An energy chain has to hang beside the lifting column, and something on top of the column must hold its moving end. One per machine, 12 a year.

Datum: the column's axis at the top of its cap, x along the gantry. The cap is 146 square, with M8 threads at x = -50 and +25, 12 deep. The chain is 96 wide and centred at x = -343. Its end plate lies against a vertical face 22.5 mm from the axis, with two M6 screws 34 apart, 67.5 mm above the cap. We'd like to shift the chain along x when lining it up. A cable grommet's collar begins 24 mm from the axis on that same side. Chain and cables weigh about 5 kg and ride up and down at 0.8 m/s.

Lining up the chain along x asks for a slot rather than fixed holes. A 45 x 90 mm slotted aluminium profile, standing on edge, has one exactly where it's needed. Its side face is 22.5 mm from the axis, and the upper slot is 67.5 mm above the cap. The face also clears the grommet's collar by 1.5 mm.

The arm is 445 mm long, from x = -400 to +45. That leaves 9 mm beyond the chain's edge and 20 mm beyond the last screw. The load hardly matters: 50 N at 270 mm beyond the cap's edge is 13.5 N m.

Two 9 mm holes go down through the full 90 mm for long M8 screws into the cap. They come out in the 10 mm top slot, so a bare 13 mm screw head would rest on only 1.5 mm of lip each side, about 17 mm² in all. Even 10 N m, some 6 kN, would put about 350 MPa on it, and the aluminium yields at about 200. Each head therefore sits on a steel washer 24 mm across and 2 mm thick, and is tightened to 10 N m at most. Even if the washer widens the head's print by only its own thickness all round, to 17 mm, about 67 mm² of lip carries the load, at 90 MPa. A 100 mm screw still has 8 mm of thread in the cap. The profile comes ready anodised, so it is sawn to length and drilled in a jig, with nothing to weld or paint.

CAD program (CadQuery, mm):

```python
"""Top arm. It lies along z from its free end, which is the brief's x = -400; its x points to the chain's side, its y up, and y = 0 is 45 above the cap."""

import cadquery as cq

SIDES = (-1, 1)
CLEAR = {3: 3.4, 4: 4.5, 5: 5.5, 6: 6.6, 8: 9, 10: 11, 12: 13.5, 14: 15.5, 16: 17.5, 20: 22}
PROFILE, SLOT_W, SLOT_LIP = 45, 10, 4.5  # 45 series aluminium profile, slot 10
TOP_ARM_FROM, TOP_ARM_TO, TOP_ARM_SCREWS = 665, 1110, (1015, 1090)
BIG_PROFILE = 2 * PROFILE

length = TOP_ARM_TO - TOP_ARM_FROM
w, h = PROFILE, BIG_PROFILE
ys = [s * PROFILE / 2 for s in SIDES]

# Slot, with the face's normal along x
half = [(1, SLOT_W / 2), (-SLOT_LIP, SLOT_W / 2), (-SLOT_LIP, 10), (-10, 10), (-14, 6)]
slot = cq.Workplane("XY").polyline(half + [(u, -v) for u, v in half[::-1]]).close().extrude(length)

# slots are (x, y, angle of the face's normal)
slots = [(0, s * h / 2, s * 90) for s in SIDES] + [(s * w / 2, y, 90 - s * 90) for y in ys for s in SIDES]

# Rooms inside the profile
bores = cq.Workplane("XY").pushPoints([(0, y) for y in ys]).circle(5).extrude(length)
corner_rooms = cq.Workplane("XY").rarray(w - 12, h - 12, 2, 2).rect(7, 7).extrude(length).edges("|Z").fillet(2)
middle_room = cq.Workplane("XY").rect(38, 19).extrude(length).edges("|Z").fillet(2)

arm = cq.Workplane("XY").rect(w, h).extrude(length).edges("|Z").fillet(3)
for x, y, angle in slots:
    arm = arm.cut(slot.rotate((0, 0, 0), (0, 0, 1), angle).translate((x, y, 0)))
arm = arm.cut(bores).cut(corner_rooms).cut(middle_room)

# For M8 x 100 screws, each on a 24 x 2 washer across the top slot, tightened to 10 N m at most
screw_holes = (
    cq.Workplane("XZ", origin=(0, PROFILE, 0))
    .pushPoints([(0, x - TOP_ARM_FROM) for x in TOP_ARM_SCREWS])
    .circle(CLEAR[8] / 2)
    .extrude(BIG_PROFILE)
)
arm = arm.cut(screw_holes)

result = arm
```
